A tracked sprayer's frame hangs between its two track units on two of these members, 200 a year.

- Each end meets a flange plate, 160 mm wide and 104 high; the plates' inner faces are 916 mm apart.
- Two rails, 50 mm wide, rest on top, centred 385 mm either side of the middle. Their undersides are 200 mm above ground; 100 mm must stay free below.
- A battery tray, 112 kg with its load, lies on both members between the rails.
- The front member also holds a skid plate from below by M8 bolts at 120 and 340 mm each side of the middle.
- The track's push acts 165 mm outside each rail's centre: 3.3 kN an end at rest for the more heavily loaded member, three times that in shocks.
- Mud and washing water get everywhere.

This is a beam in nearly even bending between the rails: 3 × 3.3 × 0.165 = 1.63 kN m, and the battery tray adds about 0.15.

I take rectangular tube, 80 wide, 60 high and 4 thick, in S355. Laid flat it leaves 140 mm above ground and gives the rails a broad seat. The skid plate's holes are in the bottom wall, which is in tension, so I count the section there: 16.8 cm³, or about 106 MPa.

It is sawn square to 916 mm for the flange plates. Four 11 mm holes in the bottom wall take M8 rivet nuts, since nobody can hold a nut inside a closed tube. Both members are drilled alike; in the rear one the same holes let water out. One part then serves both places, and cannot be fitted in the wrong one.

CAD program (FreeCAD, mm):

```python
"""Cross beam. It lies along z from its left end, z = 0, with its middle at z = 458; y is up, from the middle of its height.
The holes below take the skid plate's rivet nuts in the front beam, and drain the rear one."""

import FreeCAD as App
import Part
from FreeCAD import Vector

TRACK_X = 550
ROLLER_W = 116
SPACER_W = 17
SHIM_T = 1
BEAM_INSIDE = ROLLER_W + 2 * (SPACER_W + SHIM_T)
BEAM_T = 6
CROSS_W = 80
CROSS_H = 60
CROSS_WALL = 4
FLANGE_T = 10
FLANGE_X = TRACK_X - BEAM_INSIDE / 2 - BEAM_T - FLANGE_T
SKID_BOLT_X = (-340, -120, 120, 340)
RIVET_NUT_D = 11


def rounded_bar(w, h, r, length):
    """A bar along z, centred on the axis, with its long edges rounded."""
    bar = Part.makeBox(w, h, length, Vector(-w / 2, -h / 2, 0))
    return bar.makeFillet(r, [e for e in bar.Edges if e.BoundBox.ZLength > length / 2])


w = CROSS_W
h = CROSS_H
wall = CROSS_WALL
length = 2 * FLANGE_X
holes = [(RIVET_NUT_D, FLANGE_X + x, 0, -1) for x in SKID_BOLT_X]

part = rounded_bar(w, h, 2 * wall, length)
part = part.cut(rounded_bar(w - 2 * wall, h - 2 * wall, wall, length))
for d, z, x, side in holes:
    part = part.cut(Part.makeCylinder(d / 2, 2 * wall, Vector(x, side * h / 2, z), Vector(0, -side, 0)))

result = part
Part.show(result)
```
